- Guides a cylinder's rod where it leaves the end cap, and must let it slope: side load bends the rod by 3 to 10 mrad here.
- Datum: the cap's inner shoulder, on the cylinder's axis.
- Cap: a bore of 28 mm, closed by a gland 25.4 mm from the datum.
- A bought PTFE liner, 22 mm bore, 25 mm outside and 25 mm long, is pressed into this part and runs on the 22 mm rod.
- Side load: up to 1.7 kN. The rod slides at up to 250 mm/s.
- Some water gets past the wiper.
- 54 a year.

A liner held rigidly would carry a sloping rod on its edge. This bush rocks in the cap instead, so the load spreads over the liner's full length: 1,700 / (22 × 25) = 3.1 MPa.

Outside it has a land in the middle, 4 mm wide and 27.92 mm in diameter. In the 28 mm bore that land can tilt by 0.08 / 4 = 20 mrad before the liner is in. From the land both halves taper by 0.25 mm on the radius, so the ends stay clear.

The liner takes some of that tilt away. It is pressed in about 0.04 mm oversize, and its wall is about as stiff as this one, so the land swells by half of that, 0.02 mm. It then measures about 27.94 mm and has 0.06 / 4 = 15 mrad in the bore, where the rod asks for 10. A land turned to 27.94 mm would be left with only 0.04 / 4 = 10 mrad: all that the rod asks, with nothing left for tolerances.

The length of 25 mm matches the liner and leaves 0.4 mm of end room. The gland can shut the bush in without gripping it.

The wall is only 1.2 to 1.5 mm thick, in a damp place, so I use 303 stainless. The liner's seat and the land are turned in one chucking to run true. The second taper follows after parting off.

The part in CadQuery (millimetres):

```python
"""Rod bush."""

import cadquery as cq

BUSH_D = 28
BUSH_LAND = 4
BUSH_CROWN = 0.25
LINER_D = 25
LINER_L = 25
CHAMFER = 0.3

LAND_D = BUSH_D - 0.08  # as turned: the liner swells it by 0.02
LAND_AT = (LINER_L - BUSH_LAND) / 2

result = (
    cq.Workplane("XZ")
    .polyline([
        (LINER_D / 2 + CHAMFER, 0),
        (LAND_D / 2 - BUSH_CROWN, 0),
        (LAND_D / 2, -LAND_AT),
        (LAND_D / 2, -LAND_AT - BUSH_LAND),
        (LAND_D / 2 - BUSH_CROWN, -LINER_L),
        (LINER_D / 2 + CHAMFER, -LINER_L),
        (LINER_D / 2, -LINER_L + CHAMFER),
        (LINER_D / 2, -CHAMFER),
    ])
    .close()
    .revolve(360, (0, 0, 0), (0, 1, 0))
)
```
